A compressed-air launcher holds its cocked pusher with one pivoting catch inside a tube. Design that catch. Sizes are from the pivot's axis, forward being the way of the shot.

- Pivot: an 8 mm dowel in a block that will be slotted to suit.
- The pusher's lug is 5 mm thick and reaches 4 mm below pivot level. Its front face is an arc of radius 27 about the pivot. Its rear is 15 mm ahead of the pivot, and goes 2 mm further back when the pusher is returned.
- Holding load: 860 N forward.
- A 3 mm cord pulls down 54 mm ahead; no more than 80 N may be needed.
- A 6.5 mm spring, 29 mm long with the catch shut, pushes forward 14 mm below the pivot, from a seat 38 mm behind it.
- Stop pin, 4 mm: 14 behind, 3 below.
- Safety pin, 6 mm: 39 ahead, 19.2 below. It must block opening.
- The tube's floor is 28 mm below the pivot, the underside of the pusher's rod 10.5 mm above it.
- The returning lug must re-engage by itself.
- 100 a year, used outdoors.

The catch has to hold 860 N yet open by hand, so the tooth's face is an arc of radius 27.05 about the pivot. The load then passes through the pivot and neither opens nor jams it. Friction at tooth and pivot asks for 860 × 0.12 × (27 + 4) / 54 = 59 N at the cord, plus the spring. That is with the catch shut. Just before the tooth lets go, at 8.5°, the spring is 2 mm shorter and the cord's lever only 52 mm. With 80 N at the cord, the spring, at its lever of 14 mm, may then push with at most (80 × 52 − 860 × 0.12 × 31) / 14 = 69 N.

The notch is 4.1 mm deep for the 4 mm lug. The nose meets the tube's floor after about 14°, when the tooth has dropped 6.5 mm and the lug is free. A ramp ahead of the tooth lets the lug push its way back in.

The lower edge runs 0.2 mm above the safety pin. A tail behind the pivot rests on the stop pin, so the ramp stays at the right height with the pusher gone.

It is a flat profile, laser-cut from 6 mm 42CrMo4. Stress is low; hardening is for wear at tooth and pivot. Against rust it is blackened and kept oiled, and tooth and pivot must be kept greased: the friction value of 0.12 holds only then. Dry, at 0.2, the cord would need 860 × 0.2 × 31 / 54 = 99 N, which is too much. The pivot hole is reamed to 8.15 mm. The cord's eye is countersunk on both sides so that it does not cut the cord.

The part in FreeCAD (millimetres):

```python
"""Catch. About its pivot: the tooth's face is an arc round it, so the air's push neither opens nor jams it.
With the pusher gone its tail rests on the stop pin, so that the ramp stands ready to let the lug back in."""

import math
import FreeCAD as App
import Part
from FreeCAD import Vector

Z = Vector(0, 0, 1)


def sin(angle):
    return math.sin(angle)


def tan(angle):
    return math.tan(angle)


def outline(*corners):
    """A face through corners (u, v) or (u, v, radius)."""
    points, ends, edges = [Vector(c[0], c[1], 0) for c in corners], [], []
    for k, corner in enumerate(corners):
        p = points[k]
        if len(corner) == 2:
            ends.append((p, p))
            continue
        a, b = (points[k - 1] - p).normalize(), (points[(k + 1) % len(points)] - p).normalize()
        half, r = a.getAngle(b) / 2, corner[2]
        ends.append((p + a * (r / tan(half)), p + b * (r / tan(half))))
        middle = p + (a + b).normalize() * (r / sin(half) - r)
        edges.append(Part.Arc(ends[-1][0], middle, ends[-1][1]).toShape())
    edges += [Part.LineSegment(ends[k - 1][1], ends[k][0]).toShape() for k in range(len(ends)) if (ends[k - 1][1] - ends[k][0]).Length > 1e-6]
    return Part.Face(Part.Wire(Part.sortEdges(edges)[0]))


CATCH_Y = 1483
CATCH_R = 27
CATCH_T = 6
CATCH_BITE = 4
CATCH_PIN = 8
CATCH_HEEL = 9
CATCH_EYE, CATCH_STOP, CATCH_STOP_D = (54, -10), (-14, -3), 4  # from the pivot: the lanyard's eye, and the pin that the tail rests on
SAFETY_Y = 1522
SAFETY_D = 6

tail, rest = CATCH_STOP[0] - 3.5, CATCH_STOP[1] + CATCH_STOP_D / 2
catch = outline((-CATCH_HEEL, -18, 2), (2, -18, 3), (10, -16, 6), (SAFETY_Y + SAFETY_D / 2 - CATCH_Y, -16), (61, -14, 4), (61, -6, 3), (CATCH_R + 7, 0, 4), (11, 0), (9, 9, 8), (-5, 9, 8),
                (tail, rest + 4, 1.5), (tail, rest, 0.5), (-CATCH_HEEL, rest, 1)).extrude(Z * CATCH_T)

# the tooth's face, an arc round the pivot
notch = Part.makeBox(2 * CATCH_R - 11, CATCH_R + CATCH_BITE + 0.1, CATCH_T, Vector(11, -CATCH_BITE - 0.1, 0))
notch = notch.common(Part.makeCylinder(CATCH_R + 0.05, CATCH_T).rotated(Vector(0, 0, 0), Z, 180))
catch = catch.cut(notch)

# the pivot's reamed hole
catch = catch.cut(Part.makeCylinder((CATCH_PIN + 0.15) / 2, CATCH_T + 2, Vector(0, 0, -1)))

# the lanyard's eye, countersunk from both faces
eye_r, sink_r = 4 / 2, 6.5 / 2
catch = catch.cut(Part.makeCylinder(eye_r, CATCH_T + 2, Vector(*CATCH_EYE, -1)))
for z, way in ((CATCH_T, Z * -1), (0, Z)):
    catch = catch.cut(Part.makeCone(sink_r, eye_r, sink_r - eye_r, Vector(*CATCH_EYE, z), way))

result = catch.removeSplitter()
Part.show(result)
```
